A thermal fuse guards a kettle's heated plate, and it only works if it touches the plate. Design what holds it there.

The fuse is a sleeved cylinder, 5 mm in diameter with a 14 mm body. It lies flat against the plate, its axis 11 mm from the centre of an M4 stud and square to the line from the stud. The stud is free for your piece; an M4 nut with an 8 mm toothed washer goes on it. Another terminal begins 17 mm from the stud on the fuse's side, so stay short of that.

The plate may reach about 210 °C when the kettle is started dry, and the fuse's wires will tug at it during assembly. The fuse has to go in without tools that could cut its sleeve. One per kettle, 100,000 a year.

At 210 °C a plastic holder would creep, so the clip is 301 spring steel, 0.3 mm thick and 9 mm wide.

A flat foot with a 4.3 mm hole goes under the nut. From there the strip rises beside the fuse, crosses over it and turns down at 60° on the far side, so the fuse can't slide out sideways. The tip ends less than 15 mm from the stud, clear of the next terminal.

Free, the hook is 4.65 mm high inside. The 5 mm fuse lifts it by 0.35 mm, and that keeps the fuse on the plate.

The inside bend radius is 1.8 mm, six times the thickness, which suits hard spring strip and leaves no sharp fold against the sleeve. A progressive die pierces, bends and cuts off the clips in a row.

The part in CadQuery (millimetres):

```python
"""Fuse clip."""

from math import cos, radians, sin, tan
import cadquery as cq

stud_clear = 4.3
strip_t = 0.3
fuse_offset = 11
fuse_d = 5

clip_w, clip_r, clip_lip, clip_h = 9, 6 * strip_t, 60, fuse_d - 0.35  # drawn free, lower than the fuse that it presses

wall_x = fuse_offset - fuse_d / 2
foot_r = clip_r + strip_t
lip_x = fuse_offset + 1.8
bend_x = lip_x - clip_r * tan(radians(clip_lip / 2))  # where the flat top bends down into the lip
bend_z = clip_h - clip_r
lip_c, lip_s = cos(radians(clip_lip)), sin(radians(clip_lip))
tip_x, tip_z = lip_x + 3 * lip_c, clip_h - 3 * lip_s

clip = (
    cq.Workplane("XZ")
    # underside of the strip, from the tail to the tip of the lip
    .moveTo(-5, 0)
    .lineTo(wall_x - foot_r, 0)
    .tangentArcPoint((wall_x, foot_r), relative=False)
    .lineTo(wall_x, bend_z)
    .tangentArcPoint((wall_x + clip_r, clip_h), relative=False)
    .lineTo(bend_x, clip_h)
    .tangentArcPoint((bend_x + clip_r * lip_s, bend_z + clip_r * lip_c), relative=False)
    .lineTo(tip_x, tip_z)
    # and back along the upper side
    .lineTo(tip_x + strip_t * lip_s, tip_z + strip_t * lip_c)
    .lineTo(bend_x + foot_r * lip_s, bend_z + foot_r * lip_c)
    .tangentArcPoint((bend_x, clip_h + strip_t), relative=False)
    .lineTo(wall_x + clip_r, clip_h + strip_t)
    .tangentArcPoint((wall_x - strip_t, bend_z), relative=False)
    .lineTo(wall_x - strip_t, foot_r)
    .tangentArcPoint((wall_x - foot_r, strip_t), relative=False)
    .lineTo(-5, strip_t)
    .close()
    .extrude(clip_w / 2, both=True)
)

stud_hole = cq.Workplane("XY").circle(stud_clear / 2).extrude(strip_t)

result = clip.cut(stud_hole)
```
